The cable harness of a robot's arm comes out of a motor drum and has to cross the drum's flank before it loops to the moving arm. This part guides and hides it there, and holds it so that the loop's pull never reaches the connections inside.

The drum is 58 mm in radius and its flank is 53 long, measured from the plate it stands on. The harness is 6 mm thick and bends to a radius of 21. It leaves an opening in the flank 31 to 49 from the plate, which spans from 11 on one side of the exit line to 4 on the other; it arrives slantwise from the wider side. On that side the flank is flat, and runs on straight from the drum's round at the exit line. It then runs parallel to the drum's axis, 63 from it, and leaves at the plate's end. A split rubber sleeve, 9 outside, 6 inside and 7 long, grips it there. The drum is thin painted plastic. Make 60 a year.

A small hollow shape with a curved seat is natural for printing in PA12, and at this volume no other method repays its tooling. I make a trough, open toward the drum, with 1.5 mm walls. Its underside is cut to the drum's own outline, so it can be glued along its edges; screws would need bosses in a thin flank. Both glued faces are masked when the parts are painted, or the joint would hold only as well as the paint.

The duct is 12 mm wide and stands 11 mm proud of the drum, which puts its middle on the harness's line. At the far end it widens to 19 mm, all on one side, because the harness comes in slantwise there and needs the room for its bend. That end closes 52 mm from the plate, just inside the flank's length.

At the mouth the trough becomes solid for 7 mm, with an 8.5 mm bore for the rubber sleeve. About 1.75 mm of nylon stays at its sides and top, and 0.75 mm toward the drum, which backs it. At the rim the rounding thins the top to 0.75 mm. In a 9 mm bore the sleeve wouldn't grip: it is that wide itself, and its inside only just meets the harness, so the loop's pull would reach the connections. The 8.5 mm bore squeezes the sleeve's 1.5 mm wall by 0.25 mm all round. So the sleeve grips the harness, and the glued duct takes the loop's pull. The outer edges are rounded to 2.5 mm.

CAD program (CadQuery, mm):

```python
"""Harness duct. Leads the arm's harness across the drum's flank, and grips it in a sleeve at its mouth.

z is the drum's axis, and the plate's face lies at z = 79. The exit line is toward +x, and the wider side toward -y.
"""

import math
import cadquery as cq

DRUM_R = 58
PEDESTAL_W = (59, 79)
SHROUD_W = 132
CAP_W = 151
DUCT_X, DUCT_HALF, DUCT_WALL = DRUM_R + 5, 6, 1.5
DUCT_HEAD = (-13, 108)  # y of the widened end's side, and z from which it has its full width, for the harness's bend
EXIT_D = 9  # the sleeve's outside
EXIT_SQUEEZE = 0.5  # the bore is narrower by this, so that the sleeve grips the harness
EXIT_L = 7

(side, head), foot, end = DUCT_HEAD, PEDESTAL_W[1], SHROUD_W - 1
base = DRUM_R - 4


def rounded_slab(inset):
    """The duct's slab with its upper edge rounded, smaller by inset on every side but the lower one."""
    height = DUCT_X + DUCT_HALF - base - inset
    half = DUCT_HALF - inset
    # the sloping side moves in by inset, which lifts both of its corners
    run = -DUCT_HALF - side
    lift = inset * (math.hypot(run, 6) - 6) / run
    plan = [
        (-half, foot + inset),
        (half, foot + inset),
        (half, end - inset),
        (side + inset, end - inset),
        (side + inset, head + lift),
        (-half, head - 6 + lift),
    ]
    hollow = (base + height / 2, -half, head - 6 + lift)
    return (
        cq.Workplane("YZ", origin=(base, 0, 0))
        .polyline(plan)
        .close()
        .extrude(height)
        .edges("|X and (>Z or <Y)")
        .fillet(3 - inset)
        .edges(cq.selectors.NearestToPointSelector(hollow))
        .fillet(6 + inset)
        .faces(">X")
        .edges()
        .fillet(2.5 - inset)
    )


duct = rounded_slab(0).cut(rounded_slab(DUCT_WALL))

# the sleeve at the mouth
sleeve = cq.Workplane("XY", origin=(base, 0, foot)).box(
    DUCT_X + DUCT_HALF - 1 - base, 2 * (DUCT_HALF - 1), EXIT_L, centered=(False, True, False)
)
bore = cq.Workplane("XY", origin=(DUCT_X, 0, foot)).circle((EXIT_D - EXIT_SQUEEZE) / 2).extrude(EXIT_L)

# the shroud's flank: round the drum toward +y, and straight toward -y
diagonal = DRUM_R * math.sqrt(0.5)
shroud = (
    cq.Workplane("XY")
    .moveTo(0, 2 * side)
    .lineTo(DRUM_R, 2 * side)
    .lineTo(DRUM_R, 0)
    .threePointArc((diagonal, diagonal), (0, DRUM_R))
    .close()
    .extrude(CAP_W)
)

result = duct.union(sleeve).cut(bore).cut(shroud)
```
